The back of our servo motor needs a shield for the rear bearing, encoder and power connector. Datum: its front joint face, measured rearward.

- Housing: 117 mm bore, 2.5 mm deep, 126 mm section. Four M6 screws arrive at (-32.5, 56.5), repeated every 90°, and reach 11 mm in.
- Bearing: 47 mm outside, from 18.5 to 32.5. It must slide, with a 2.2 mm spring washer behind it. Load 181 N radial, 120 N spring.
- Encoder: seat at 37.5, pilot 36 mm, three M3 screws on a 57 mm circle, one at the top, four M4 on an 85 mm circle, on the diagonals, O-ring 70 x 2 between. A sensor lead passes 28.5 mm below the axis.
- Connector: on top, 63 mm above the axis at 18.5, lead opening 16 mm, four M3 screws at ±11.3 mm.
- An M4 earth screw, reached from the front.

Winding parts 109 mm across reach to 11.5. Splash-proof, 20,000 a year.

Nearly every face here carries something, so I cast bosses, ribs and hollows in one A380 die casting and machine the fits.

The bearing seat is bored to 47.01 mm, which lets the outer ring slide as the shaft grows. Its floor at 34.7 mm leaves exactly the washer's height. The hub stands forward from a 4 mm wall, braced by four ribs, and starts at 12 mm, clear of the winding.

The encoder's seat is sunk 5.5 mm into the back. Its O-ring groove is 1.5 mm deep, a quarter less than the cord, so the ring is squeezed. The M4 holes lie outside that ring and are therefore blind, in bosses behind the wall.

On top, a flat is milled for the connector. Two inner ribs thicken the wall under its screws, so those holes stay blind too. The room inside has 4.5° of draft, which frees the deep core.

The model, in build123d:

```python
"""Rear shield."""

import functools
import math
from build123d import *

HALF = 63  # shaft height, half of the body's width
FRONT_L, RING_L, HOUSING_L, REAR_L = 55.5, 20, 49, 43
RING_AT = FRONT_L
HOUSING_AT = RING_AT + RING_L
REAR_AT = HOUSING_AT + HOUSING_L
STOCK = 0.4
HOLLOW_R, CAST_R = 3.5, 0.8
BOSS_DRAFT = 3
LEAD_IN = 0.5
TAP_DRILL = {2.5: 2.05, 3: 2.5, 4: 3.3, 5: 4.2, 6: 5, 8: 6.8}
PITCH = {2.5: 0.45, 3: 0.5, 4: 0.7, 5: 0.8, 6: 1, 8: 1.25}
SCOOP_BLEND_R = 4
HOUSING_LOBE, HOUSING_EDGE_R, YOKE_R, YOKE_BLEND_R = 39.5, 3.5, 63, 5
MOUNT_PCD = 130
RIB_T, RIB_H = 3, 7
REGISTER_PLAY = 0.04
TIE_SCREW = (-32.5, 56.5)
TIE_THREAD = 13.5
REAR_CENTRING_D = 117
CENTRING_L = 2.5
REAR_BEARING, REAR_BEARING_AT = (20, 28.6, 47, 14), 143  # 6204
REAR_FALL, REAR_CROWN, REAR_NARROW = 4.5, 2.5, 1.5
PAD_W, PAD_L = 60, 36.5
REAR_ROOM_D, REAR_HOLLOW, RECESS_HOLLOW, TIE_BOSS_D = 113, (-36, 36, 59.2), (-34.5, 34.5, 53.3), 10.4
PLUG_AT, PLUG_HOLE_D, PLUG_SCREWS, PLUG_THREAD = 18.5, 16, 22.6, 5.5
PLUG_RIB, PLUG_RIB_FOOT, PLUG_RIB_AT = (7.4, 9), 53.5, 2  # two ribs keep the connector's screw holes blind
REAR_FLOOR, MODULE_SEAT, RECESS_D = 33.5, 37.5, 100
REAR_HUB_D, REAR_HUB_AT, PILOT_D = 56, 12, 36
WAVE_WASHER = (46.6, 39.2, 0.6, 2.2)  # outside, bore, sheet, working height
EARTH_AT, EARTH_FACE, EARTH_THREAD = (44, 0), 21, 9.5
MODULE_PCD, MODULE_THREAD = 85, 9.5
CARRIER_PCD, CARRIER_THREAD, LEAD_HOLE_D = 57, 6, 5
FACE_SEAL, FACE_GROOVE = (70, 2), (2.8, 1.5)  # bore and cord; width and depth
LOW, HIGH = (Align.CENTER, Align.CENTER, Align.MIN), (Align.CENTER, Align.CENTER, Align.MAX)


def turned(point, degrees):
    c, s = math.cos(math.radians(degrees)), math.sin(math.radians(degrees))
    return (point[0] * c - point[1] * s, point[0] * s + point[1] * c)


def around(points, count=4):
    return [turned(p, 360 * k / count) for k in range(count) for p in points]


def drill_depth(size, thread):
    """A blind hole goes three pitches past its thread."""
    return thread + 3 * PITCH[size]


TIE_HOLES = around([TIE_SCREW])
MODULE_HOLES = around([turned((MODULE_PCD / 2, 0), 45)])
CARRIER_HOLES = around([(0, CARRIER_PCD / 2)], 3)
LEAD_HOLE = (0, -CARRIER_PCD / 2)
PLUG_HOLES = around([(PLUG_SCREWS / 2, PLUG_SCREWS / 2)])


def half_section(points, blends=None):
    """A profile of (radius, z) to revolve about z; blends gives corner radii by the corner's number."""
    with BuildSketch(Plane.XZ) as profile:
        with BuildLine():
            Polyline(*points, close=True)
        make_face()
        for k, radius in (blends or {}).items():
            fillet(profile.vertices().sort_by_distance((*points[k], 0))[0], radius)
    return profile.sketch


def ring_section(bore, outside, start, end):
    return half_section([(bore / 2, start), (outside / 2, start), (outside / 2, end), (bore / 2, end)])


def body_section(z, half, lobe, crown, edge_r, hollow_r, yoke_r=0, scoop_at=MOUNT_PCD / 2):
    """Four lobes whose faces fall by crown toward their edges; between them a scoop, or the round back of the yoke."""
    middle = scoop_at / math.sqrt(2)
    with BuildSketch(Plane.XY.offset(z)) as section:
        with BuildLine():
            for angle in range(0, 360, 90):
                a, top, b, c = (turned(p, angle) for p in [(lobe, half - crown), (0, half), (-lobe, half - crown), (crown - half, lobe)])
                if crown:
                    ThreePointArc(a, top, b)
                else:
                    Line(a, b)
                if yoke_r:
                    foot = math.sqrt(yoke_r**2 - lobe**2)
                    back = ThreePointArc(turned((-lobe, foot), angle), turned((yoke_r, 0), angle + 135), turned((-foot, lobe), angle))
                    Line(b, back @ 0)
                    Line(back @ 1, c)
                else:
                    Polyline(b, turned((-lobe, middle), angle), turned((-middle, lobe), angle), c)
        make_face()
        if yoke_r:
            fillet(section.vertices().sort_by_distance((0, 0, 0))[:8], hollow_r)
        else:
            with PolarLocations(scoop_at, 4, 45):
                Circle(hollow_r, mode=Mode.SUBTRACT)
            fillet(section.vertices().sort_by_distance((0, 0, 0))[:8], SCOOP_BLEND_R)
        fillet(section.vertices().sort_by_distance((0, 0, 0))[-8:], edge_r)
    return section.sketch


def circles(z, places, diameter):
    with BuildSketch(Plane.XY.offset(z)) as sketch:
        with Locations(*places):
            Circle(diameter / 2)
    return sketch.sketch


def tapped_hole(size, thread):
    """The room of a blind tapped hole, from z = 0 toward +z."""
    with BuildPart() as hole:
        Cylinder(size / 2, thread, align=LOW)
        Cylinder(TAP_DRILL[size] / 2, drill_depth(size, thread), align=LOW)
    return hole.part


def lobed_room(z, diameter, hollow, channels=(), scoop_back=0):
    """The inside of a casting: round at the corners, and hollowed into each lobe so that the wall stays even."""
    left, right, top = hollow
    with BuildSketch(Plane.XY.offset(z)) as room:
        Circle(diameter / 2)
        with PolarLocations(0, 4):
            with Locations(((left + right) / 2, top)):
                RectangleRounded(right - left, 26, HOLLOW_R, align=(Align.CENTER, Align.MAX))
            for x, y in channels:
                with Locations((x, y - 5)):
                    SlotCenterToCenter(10, 2 * HOLLOW_R, rotation=90)
        if scoop_back:
            with PolarLocations(MOUNT_PCD / 2, 4, 45):
                Circle(scoop_back, mode=Mode.SUBTRACT)
        fillet([v for v in room.vertices() if abs(math.hypot(v.X, v.Y) - diameter / 2) < 0.001], 2)
    return room.sketch


def centring_cut(diameter, z, way):
    r, tip = (diameter - REGISTER_PLAY) / 2, z + way * CENTRING_L
    return [(diameter / 2 - 3, tip), (r - 0.3, tip), (r, tip - way * 0.3), (r, z), (77, z)]


REAR_CENTRING_CUT = centring_cut(REAR_CENTRING_D, 0, -1)


def facing(cut, way):
    """What a facing cut along these points takes off."""
    clear = cut[0][1] + way * 5
    return half_section([*cut, (cut[-1][0], clear), (cut[0][0], clear)])


def ribs(z, inner, outer, count, start):
    with BuildSketch(Plane.XY.offset(z)) as sketch:
        with PolarLocations((inner + outer) / 2, count, start):
            Rectangle(outer - inner, RIB_T)
    return sketch.sketch


def edges_at(part, z, inner, outer):
    """The edges that lie at height z, between two radii."""
    level = part.edges().filter_by(Plane.XY).filter_by_position(Axis.Z, z - 0.001, z + 0.001)
    return [edge for edge in level if inner < math.hypot(*tuple(edge @ 0.5)[:2]) < outer]


def rear_section_at(z):
    """The rear shield's faces fall away in a curve, most at the edges of the lobes."""
    t = (z + STOCK) / (REAR_L + STOCK)
    fall = 0.15 * t + 0.85 * t**2
    return body_section(z, HALF - 0.2 - REAR_FALL * fall, HOUSING_LOBE - REAR_NARROW * t, 0.1 + REAR_CROWN * fall, HOUSING_EDGE_R + 0.5 * t, YOKE_BLEND_R, YOKE_R - 1.2 * t)


@functools.cache
def rear_shield_casting():
    seat, shoulder, recess_floor, mouth = REAR_BEARING[2] / 2 - STOCK, REAR_SEAT_FLOOR - STOCK, MODULE_SEAT + STOCK, -STOCK - CENTRING_L
    forward = (0, 0, -1)
    with BuildPart() as shield:
        loft([rear_section_at(-STOCK + (REAR_L + STOCK) * k / 3) for k in range(4)])
        with BuildSketch(Plane.XY.offset(-STOCK)):  # level pad for the power connector
            with Locations((0, HALF + STOCK + 0.4)):
                Rectangle(PAD_W + 1, 11, align=(Align.CENTER, Align.MAX))
        extrude(amount=PAD_L + STOCK, taper=0.8)
        extrude(circles(-STOCK, [(0, 0)], REAR_CENTRING_D + 2.5 * STOCK), CENTRING_L, dir=forward, taper=BOSS_DRAFT)
        with BuildPart(mode=Mode.SUBTRACT) as room:
            extrude(lobed_room(mouth, REAR_ROOM_D, REAR_HOLLOW), REAR_FLOOR - mouth, dir=(0, 0, 1), taper=4.5)
            fillet(room.edges().group_by(Axis.Z)[-1], 0.5)
            with Locations(*[(*p, mouth) for p in TIE_HOLES]):
                Cone(TIE_BOSS_D / 2, TIE_BOSS_D / 2 + 0.8, REAR_FLOOR - mouth, align=LOW, mode=Mode.SUBTRACT)
        with BuildSketch(Plane.XY.offset(REAR_FLOOR)), Locations((0, PLUG_RIB_FOOT)), GridLocations(PLUG_SCREWS, 0, 2, 1):
            RectangleRounded(*PLUG_RIB, 2.5, align=(Align.CENTER, Align.MIN))
        extrude(amount=PLUG_RIB_AT - REAR_FLOOR, taper=1.5)
        with BuildPart(mode=Mode.SUBTRACT) as recess:
            extrude(lobed_room(REAR_L, RECESS_D + 12, RECESS_HOLLOW), REAR_L - recess_floor, dir=forward, taper=6)
            fillet(recess.edges().group_by(Axis.Z)[0], 1)
        extrude(circles(REAR_FLOOR, [(0, 0)], REAR_HUB_D), REAR_FLOOR - REAR_HUB_AT, dir=forward, taper=BOSS_DRAFT)
        extrude(ribs(REAR_FLOOR, REAR_HUB_D / 2 - 2, REAR_ROOM_D / 2, 4, 45), RIB_H, dir=forward, taper=BOSS_DRAFT)
        for places, diameter, height in ((MODULE_HOLES, 9, 11), (CARRIER_HOLES, 7.2, 6.5), ([EARTH_AT], 9.2, REAR_FLOOR - EARTH_FACE)):
            extrude(circles(REAR_FLOOR, places, diameter), height, dir=forward, taper=2)
        fillet(edges_at(shield, REAR_FLOOR, 0, 40), CAST_R)
        bore = [(0, REAR_HUB_AT), (seat + 0.1, REAR_HUB_AT), (seat - 0.5, shoulder), (PILOT_D / 2 - STOCK, shoulder), (PILOT_D / 2 - STOCK - 0.3, recess_floor), (0, recess_floor)]
        revolve(half_section(bore), Axis.Z, mode=Mode.SUBTRACT)
        extrude(circles(-STOCK, TIE_HOLES, TAP_DRILL[6] - 0.3), 21, taper=1.2, mode=Mode.SUBTRACT)
        extrude(circles(recess_floor, MODULE_HOLES, TAP_DRILL[4] - 0.3), 7, dir=forward, taper=2, mode=Mode.SUBTRACT)
    return shield.part


REAR_SEAT_FLOOR = REAR_BEARING_AT - REAR_AT + REAR_BEARING[3] + WAVE_WASHER[3]
REAR_SEAT_R = (REAR_BEARING[2] + 0.01) / 2  # H6: the outer ring slides
REAR_SEAT_CUT = [(REAR_SEAT_R + LEAD_IN, REAR_HUB_AT), (REAR_SEAT_R, REAR_HUB_AT + LEAD_IN), (REAR_SEAT_R, REAR_SEAT_FLOOR), (PILOT_D / 2, REAR_SEAT_FLOOR), (PILOT_D / 2, MODULE_SEAT + 2)]

pad = Plane((0, HALF, PLUG_AT), x_dir=(1, 0, 0), z_dir=(0, -1, 0))
with BuildPart() as shield:
    add(rear_shield_casting())
    revolve(facing(REAR_CENTRING_CUT, -1), Axis.Z, mode=Mode.SUBTRACT)
    split(bisect_by=pad, keep=Keep.TOP)
    revolve(half_section([(0, REAR_HUB_AT), *REAR_SEAT_CUT, (0, MODULE_SEAT + 2)]), Axis.Z, mode=Mode.SUBTRACT)
    extrude(circles(MODULE_SEAT, [(0, 0)], RECESS_D), 2, mode=Mode.SUBTRACT)
    with Locations((0, 0, MODULE_SEAT)):
        Cone(PILOT_D / 2, PILOT_D / 2 + LEAD_IN, LEAD_IN, align=HIGH, mode=Mode.SUBTRACT)
    revolve(ring_section(sum(FACE_SEAL) - FACE_GROOVE[0], sum(FACE_SEAL) + FACE_GROOVE[0], MODULE_SEAT - FACE_GROOVE[1], MODULE_SEAT), Axis.Z, mode=Mode.SUBTRACT)
    extrude(circles(MODULE_SEAT, [LEAD_HOLE], LEAD_HOLE_D), REAR_HUB_AT - MODULE_SEAT, mode=Mode.SUBTRACT)
    with Locations(*TIE_HOLES):
        add(tapped_hole(6, TIE_THREAD), mode=Mode.SUBTRACT)
    with Locations((*EARTH_AT, EARTH_FACE)):
        add(tapped_hole(4, EARTH_THREAD), mode=Mode.SUBTRACT)
    with Locations(*[(*p, MODULE_SEAT) for p in MODULE_HOLES]):
        add(tapped_hole(4, MODULE_THREAD), rotation=(180, 0, 0), mode=Mode.SUBTRACT)
    with Locations(*[(*p, MODULE_SEAT) for p in CARRIER_HOLES]):
        add(tapped_hole(3, CARRIER_THREAD), rotation=(180, 0, 0), mode=Mode.SUBTRACT)
    with Locations(pad):
        Cylinder(PLUG_HOLE_D / 2, 12, align=LOW, mode=Mode.SUBTRACT)
        with Locations(*PLUG_HOLES):
            add(tapped_hole(3, PLUG_THREAD), mode=Mode.SUBTRACT)

result = shield.part
```
